This jaw slides on a saw's vise bed and presses bars up to 400 mm high against a fixed jaw. Datum: table top z = 0, slot centre y = 0, jaw face x = 0, body toward +x.

- Bed slot: 50 wide. A keep plate hangs below; its stem, x 20 to 122, ends at z = -8.1. Four M12 screws from above hold it, at x 72 ±30, y ±13.
- A 20 mm pin at x 72, y 0 brings 17.6 kN.
- Wear plate on the face: y -75 to 125, z 1 to 221; four M8 at ±65, ±55 about its middle.
- A raised clamp foot, 138 x 40, turns freely about y = 25 with its underside at z = 195. The jaw must pass it.
- A bridge lies at z = 223; its M10 hold-down screw is at x 14, y -63.
- Free length behind the face: 125.

Coolant and chips are everywhere. The slide is oiled by hand. 300 a year.

At 300 a year, a stiff block with hollows is cheapest as a sand casting. GJL-300 also slides well on an oiled bed. The jaw is cast face down, so the face that matters is sound.

A face wall about 30 mm thick backs the wear plate. Two side webs, 15 to 19 mm thick, slope down to the heel and brace it against a push high on the face. Between them the casting is open, so a driver reaches the four M12 screws on a sole about 30 mm thick.

Sole and tongue are milled in one set-up. The tongue is 49.9 wide in the 50 slot and 102 long, to keep the jaw straight. Two grooves in the sole spread oil from holes beside the pin.

The foot sweeps a circle of 144 mm, so the top has a notch 152 wide, with its floor at z = 189, 6 below the foot. The body is 124 long.

The model, in FreeCAD:

```python
"""Moving jaw, in the saw's own axes: the table top is at z = 611 and the jaw's face at x = 211; y = 0 is the slot's centre."""

import math
import FreeCAD as App
import Part
from FreeCAD import Vector

X, Y, Z = Vector(1, 0, 0), Vector(0, 1, 0), Vector(0, 0, 1)


def about(size, middle=0):
    """The two ends of a size that is centred on middle."""
    return middle - size / 2, middle + size / 2


def grid(xs, ys, zs):
    """Every point that the given values of x, y and z make."""
    xs, ys, zs = (v if isinstance(v, (list, tuple, range)) else [v] for v in (xs, ys, zs))
    return [Vector(x, y, z) for x in xs for y in ys for z in zs]


def moved(points, shift):
    return [p + shift for p in points]


CLEAR = {4: 4.5, 5: 5.5, 6: 6.6, 8: 9, 10: 11, 12: 13.5, 16: 17.5, 20: 21}
CAP_HEAD = {4: (7, 3), 5: (8.5, 4), 6: (10, 5), 8: (13, 6), 10: (16, 8), 12: (18, 10), 16: (24, 14)}  # head, key
SLIP = 0.05
CAST_STOCK = 4
DRAFT = 1
TABLE = 611
BED_TOP_T = 24
SLOT_W = 50
SLOT_R = 10
JAW_Y = (-75, 125)
JAW_TOP = 834
JAW_X = 211
JAW_HEEL = 335
WEAR_T = 10
WEAR_Z = (TABLE + 1, JAW_TOP - 2)
WEAR_HOLES = grid(JAW_X - WEAR_T, about(130, sum(JAW_Y) / 2), about(110, sum(WEAR_Z) / 2))
GROOVE_D = 6
GROOVE_DEPTH = 1
TONGUE_X = (231, 333)
KEEP_TOP = TABLE - BED_TOP_T - 0.1
TONGUE_W = SLOT_W - 0.1
PIN_X = 283
PIN_D = 20
JAW_SOLE = 640
KEEP_HOLES, TONGUE_LOW = grid(about(60, PIN_X), about(26), JAW_SOLE), KEEP_TOP + 16  # the screws go down through the jaw's sole
OILERS, OIL_GROOVE_X = grid(PIN_X, about(84), JAW_SOLE), (226, 320)
BRIDGE_STUD = Vector(JAW_X + 14, JAW_Y[0] + 12, JAW_TOP - 0.5)
CLAMP_FOOT_L = 138
CLAMP_FOOT_W = 40
WEAR_NOTCH = (math.ceil(math.hypot(CLAMP_FOOT_L, CLAMP_FOOT_W)) + 8, 32)  # passes the raised clamp foot, however it is turned
JAW_NOTCH_Y, JAW_NOTCH_Z = about(WEAR_NOTCH[0], sum(JAW_Y) / 2), WEAR_Z[1] - WEAR_NOTCH[1]


def block(x, y, z):
    return Part.makeBox(x[1] - x[0], y[1] - y[0], z[1] - z[0], Vector(x[0], y[0], z[0]))


def rods(d, starts, way, length):
    return [Part.makeCylinder(d / 2, length, p, way) for p in starts]


def oblong(x, y, z, radius):
    """A rectangle with round corners, square to the x axis."""
    (y0, y1), (z0, z1) = y, z
    corners = [(y0, z0, 1, 1), (y1, z0, -1, 1), (y1, z1, -1, -1), (y0, z1, 1, -1)]
    arcs = []
    for i, (cy, cz, sy, sz) in enumerate(corners):
        centre = Vector(x, cy + sy * radius, cz + sz * radius)
        to_y, to_z = Vector(0, -sy * radius, 0), Vector(0, 0, -sz * radius)
        start, end = (to_y, to_z) if i % 2 == 0 else (to_z, to_y)
        middle = (to_y + to_z) * math.sqrt(0.5)
        arcs.append((centre + start, centre + middle, centre + end))
    edges = []
    for i, arc in enumerate(arcs):
        edges.append(Part.Arc(*arc).toShape())
        edges.append(Part.LineSegment(arc[2], arcs[(i + 1) % 4][0]).toShape())
    return Part.Wire(edges)


def drafted(y, z, radius, span, edge=0, angle=DRAFT):
    """A body that leaves the sand: the outline at span[0] narrows toward span[1], where edge rounds it."""
    inset = abs(span[1] - span[0]) * math.tan(math.radians(angle))
    wide = oblong(span[0], y, z, radius)
    narrow = oblong(span[1], (y[0] + inset, y[1] - inset), (z[0] + inset, z[1] - inset), radius - inset)
    body = Part.makeLoft([wide, narrow], True, True)
    if edge:
        rim = [e for e in body.Edges if all(abs(v.X - span[1]) < 0.001 for v in e.Vertexes)]
        body = body.makeFillet(edge, rim)
    return body


def spot_faced(m, seats, way, depth):
    """Clearance holes in a casting, each under a flat seat for the screw's head."""
    return rods(CLEAR[m], seats, way, depth) + rods(CAP_HEAD[m][0] + 4, seats, way * -1, 14)


def ball_groove(a, b):
    """Groove of a ball mill, whose centre runs along x between a pair of points."""
    r = GROOVE_D / 2
    k = r * math.sqrt(0.5)
    section = Part.Wire([
        Part.Arc(a - X * r, a + Vector(-k, 0, -k), a - Z * r).toShape(),
        Part.LineSegment(a - Z * r, b - Z * r).toShape(),
        Part.Arc(b - Z * r, b + Vector(k, 0, -k), b + X * r).toShape(),
        Part.LineSegment(b + X * r, a - X * r).toShape(),
    ])
    return Part.Face(section).revolve(a, X, 360)


def moving_jaw_casting():
    face, top, stock = JAW_X - CAST_STOCK, BRIDGE_STUD.z + CAST_STOCK + 1, CAST_STOCK + 2
    body = drafted(JAW_Y, (TABLE - stock, top), 4, (face, JAW_HEEL))
    corners = [(JAW_HEEL, 622), (JAW_X + 38, top), (JAW_HEEL, top), (JAW_HEEL, 622)]
    back = Part.Face(Part.makePolygon([Vector(x, JAW_Y[0], z) for x, z in corners]))
    body = body.cut(back.extrude(Y * (JAW_Y[1] - JAW_Y[0])))
    pocket = drafted((JAW_Y[0] + 17, JAW_Y[1] - 17), (JAW_SOLE + 1, top + 40), 12, (JAW_HEEL, JAW_X + 30), 8, 1.5)
    return body.cut(pocket)


def tongue():
    """The piece that runs in the bed's slot."""
    bar = block(TONGUE_X, about(TONGUE_W), (TONGUE_LOW, sole))
    upright = [e for e in bar.Edges if e.BoundBox.ZLength > 1]
    return bar.makeFillet(SLOT_R + 2, upright)


def oil_grooves():
    """The ends of the grooves under the moving jaw."""
    return [grid(OIL_GROOVE_X, oiler.y, TABLE + GROOVE_DEPTH - GROOVE_D / 2) for oiler in OILERS]


sole, top = TABLE + SLIP, BRIDGE_STUD.z
machined = block((JAW_X, JAW_HEEL + 10), (JAW_Y[0] - 10, JAW_Y[1] + 10), (sole, top))
jaw = moving_jaw_casting().common(machined)
jaw = jaw.fuse(tongue()).removeSplitter()

cuts = [block((JAW_X, JAW_HEEL), JAW_NOTCH_Y, (JAW_NOTCH_Z, top))]
cuts += rods(PIN_D, [Vector(PIN_X, 0, JAW_SOLE)], -Z, 60)
cuts += rods(36, [Vector(PIN_X, 0, JAW_SOLE)], Z, 10)
cuts += spot_faced(12, KEEP_HOLES, -Z, JAW_SOLE - TONGUE_LOW)
cuts += rods(8, WEAR_HOLES, X, WEAR_T + 20)
cuts += rods(10, [BRIDGE_STUD], -Z, 26)
cuts += [ball_groove(a, b) for a, b in oil_grooves()]
cuts += rods(8, moved(OILERS, Z * 10), -Z, 50)
for tool in cuts:
    jaw = jaw.cut(tool)

result = jaw.removeSplitter()
Part.show(result)
```
